- Carries the four contacts of a three-speed selector inside an earthed metal box.
- Datum: the dial's axis and the sliding plane. Angles count from the middle tap.
- Taps: strips 2.8 x 0.8 mm, tops in the datum plane, from 8.5 to 19.9 mm radius at -45°, 0° and 45°. Each has a cross ear 5.6 x 2 mm at 14.5 mm radius.
- Common contact: the same strip at -90°, from 2 mm beyond the axis to 19.9 mm. Its ear is at 4 mm radius.
- All four end in upright tabs that take push-on leads.
- A bridge's dimple slides round at 10 mm radius and breaks up to 1.8 A at 115 V.
- Switch cover: two pins, 2.48 mm across, at 13.1 mm radius and ±72.7°. Its wall stands inside 16.5 mm radius.
- The metal box's floor lies 3 mm below the datum.
- Up to about 95 °C.
- 100,000 a year.

Arcs at the taps decide the material. Melamine resists tracking and doesn't melt, so I compression mould the base from it, as a disc 33 mm across and 3 mm thick. Four tongues reach out to 21.5 mm radius under the tabs.

The contacts lie in beds 0.8 mm deep and 0.04 mm narrower than the strip, so they press in without rivets. That leaves 2.2 mm of melamine between them and the metal floor. The taps are 3.9 mm apart. The closest pair is the common contact's ear and the nearest tap, at 3.0 mm.

Beside each tap, where the dimple passes, there is a slot 1 mm wide and 1.5 mm deep on either side. It keeps the arc off the surface and breaks any trail of worn metal between taps.

Two 2.4 mm holes take the cover's pins, 0.08 mm tight, so the switch holds together before it is mounted.

The part in CadQuery (millimetres):

```python
"""Switch base. Carries the contacts, whose taps are 3.9 apart; a slot on each side of a tap keeps the arc off the plastic and breaks the bridge's track."""

import cadquery as cq

PRESS = 0.04  # a contact's bed is narrower and shorter than the contact by this much
CONTACT_T = 0.8
CONTACT_W = 2.8
CONTACT_EAR = (6, 2, 5.6)
TAB_R = 19.5
BASE_T, ARC_SLOT, PIN_D = 3, 1, 2.4
SWITCH_STEP = 45
SWITCH_R = 14.5
TRACK_R = 10
BRIDGE_W = 5
CONTACT_L, COMMON_L = TAB_R - TRACK_R + 1.5, TAB_R + 2


def turned(angle, x, y=0):
    """The place at x, y, turned about the switch's axis."""
    return cq.Location((0, 0, 0), (0, 0, 1), angle) * cq.Location((x, y, 0))


CONTACTS = [turned(k * SWITCH_STEP, TAB_R - CONTACT_L) for k in (-1, 0, 1)]
COMMON = turned(-2 * SWITCH_STEP, TAB_R - COMMON_L)
SWITCH_STOPS = [turned(k * SWITCH_STEP, TRACK_R + 1.6, k * (BRIDGE_W / 2 + 3.6)) for k in (-1, 1)]


def contact_bed(reach, play=0):
    """The bed of a contact, which is pressed into the base."""
    at, length, width = CONTACT_EAR
    blade = cq.Workplane().center(reach / 2, 0).rect(reach + play, CONTACT_W + play).extrude(-CONTACT_T)
    ear = cq.Workplane().center(at, 0).rect(length + play, width + play).extrude(-CONTACT_T)
    return blade.union(ear)


beds = [(COMMON, COMMON_L), *[(place, CONTACT_L) for place in CONTACTS]]

tabs = (
    cq.Workplane(origin=(0, 0, -BASE_T))
    .polarArray(TAB_R - 2, -2 * SWITCH_STEP, 3 * SWITCH_STEP, 4)
    .box(8, CONTACT_W + 3.2, BASE_T, centered=(True, True, False))
    .edges("|Z")
    .fillet(1)
)
stops = cq.Workplane().pushPoints(SWITCH_STOPS).circle(PIN_D / 2).extrude(-BASE_T)
base = cq.Workplane().circle(SWITCH_R + 2).extrude(-BASE_T).union(tabs).cut(stops)

for place, length in beds:
    base = base.cut(contact_bed(length + CONTACT_T / 2, -PRESS).val().moved(place))

slot_y = (CONTACT_W + ARC_SLOT - 0.1) / 2
arc_slots = (
    cq.Workplane()
    .pushPoints([place * cq.Location((1.5, y, 0)) for place in CONTACTS for y in (-slot_y, slot_y)])
    .rect(3.6, ARC_SLOT)
    .extrude(-BASE_T / 2)
)

result = base.cut(arc_slots)
```
